We need a bracket that holds the inner end of the rover's front track roller and lets the fitter tension the track. One goes on each side of the hull, so six a year.

The datum is the roller axle's nominal centre on the hull's outer face. The bracket lies flat on that face. Two M8 threads are fixed behind 9 mm holes in the hull, 45 and 90 mm back from the datum along the line of adjustment. The axle must move at least 7 mm either way along that line. Its inner end is a flat face, 40 mm across, with an M10 thread in the middle, and it points straight out from the hull.

The track pulls the roller back with up to 2 kN, 106 mm out from the hull. A jack holds the axle's outer end at 174 mm. The next axle's flange begins 146 mm behind the datum. Expect mud and stones.

With the jack at the outer end, the bracket takes about 2 × (174 − 106)/(174 − 5) = 0.8 kN. A flat 7075 plate does that easily, so the fixings set its shape. It is cut by laser, outline and slots together.

The axle is held by an M10 countersunk screw from the hull side, because any head standing out there would keep the plate off the hull. The countersink goes 5.75 mm deep, and a 10 mm plate leaves 4.25 mm under it.

Two slots, 9 mm wide, give 8 mm of travel each way. Two slots rather than one also stop the arm from turning. The outline tapers from a 22 mm radius round the axle to 15 mm at the back, which leaves 8.5 mm of metal behind the last slot. Fully back, the arm ends 119 mm from the datum, clear of the next axle's flange.

CAD program (build123d, mm):

```python
"""Nose arm."""

from functools import cache
from math import acos, atan2, cos, degrees, hypot, radians, sin, tan
from build123d import *

CLEAR = {3: 3.4, 4: 4.5, 5: 5.5, 6: 6.6, 8: 9, 10: 11}
UP = (0, 0, 1)
DOWN = (0, 0, -1)
ON = (Align.CENTER, Align.CENTER, Align.MIN)
CUT = Mode.SUBTRACT


def polar(r, angle, centre=(0, 0)):
    return centre[0] + r * cos(radians(angle)), centre[1] + r * sin(radians(angle))


def rods(points, d, length, way=UP, mode=Mode.ADD):
    """Cylinders that start at the points and run the given way."""
    with Locations(*[Plane(p, z_dir=way).location for p in points]):
        Cylinder(d / 2, length, align=ON, mode=mode)


def holes(points, d, depth, way=DOWN):
    rods(points, d, depth, way, CUT)


def countersunk(points, d, depth, way=DOWN):
    """For ISO 10642 heads."""
    holes(points, CLEAR[d], depth, way)
    with Locations(*[Plane(p, z_dir=way).location for p in points]):
        Cone(1.125 * d, CLEAR[d] / 2, 1.125 * d - CLEAR[d] / 2, align=ON, mode=CUT)


def rounded_path(points, close=False):
    """Lines through (x, y) or (x, y, corner radius)."""
    spots, count = [Vector(p[0], p[1]) for p in points], len(points)
    corners = []
    for k, (p, here) in enumerate(zip(points, spots)):
        if len(p) < 3:
            corners.append((here, None, here))
            continue
        back, on = (spots[k - 1] - here).normalized(), (spots[(k + 1) % count] - here).normalized()
        half = acos(back.dot(on)) / 2
        corners.append((here + back * (p[2] / tan(half)), here + (back + on).normalized() * (p[2] / sin(half) - p[2]), here + on * (p[2] / tan(half))))
    edges = []
    for k, (start, middle, end) in enumerate(corners):
        if middle is not None:
            edges.append(Edge.make_three_point_arc(start, middle, end))
        if (close or k < count - 1) and (corners[(k + 1) % count][0] - end).length > 1e-6:
            edges.append(Edge.make_line(end, corners[(k + 1) % count][0]))
    return Wire(edges)


def prism(face, zs, plane=Plane.XY, mode=Mode.ADD):
    """Extrudes a face, or an outline of (x, y[, radius]), between two heights over the plane."""
    face = Face(rounded_path(face, True)) if isinstance(face, list) else face
    extrude(plane.offset(min(zs)) * face, abs(zs[1] - zs[0]), dir=plane.z_dir, mode=mode)


def wrap(circles):
    """The outline that runs anticlockwise round (x, y, r); where r is negative it curves inward."""
    touch = []
    for a, b in zip(circles, circles[1:] + circles[:1]):
        normal = degrees(atan2(b[1] - a[1], b[0] - a[0]) - acos((a[2] - b[2]) / hypot(b[0] - a[0], b[1] - a[1])))
        touch.append((normal, polar(a[2], normal, a), polar(b[2], normal, b)))
    edges = []
    for c, (came, _, start), (goes, end, following) in zip(circles, touch[-1:] + touch[:-1], touch):
        turn = (goes - came) % 360 if c[2] > 0 else -((came - goes) % 360)
        edges += [Edge.make_three_point_arc(start, polar(c[2], came + turn / 2, c), end), Edge.make_line(end, following)]
    return Face(Wire(edges))


ARM_SLOTS, ARM_T = (45, 90), 10  # the nose arm's slots, back from the nose axle


@cache
def make_nose_arm():
    with BuildPart() as arm:
        prism(wrap([(0, 0, 22), (-ARM_SLOTS[1] - 6, 0, 15)]), (0, ARM_T))
        with BuildSketch():
            with Locations(*[(-back, 0) for back in ARM_SLOTS]):
                SlotCenterToCenter(16, CLEAR[8])
        extrude(amount=ARM_T, mode=CUT)
        countersunk([(0, 0, 0)], 10, ARM_T, UP)
    return arm.part


result = make_nose_arm()
```
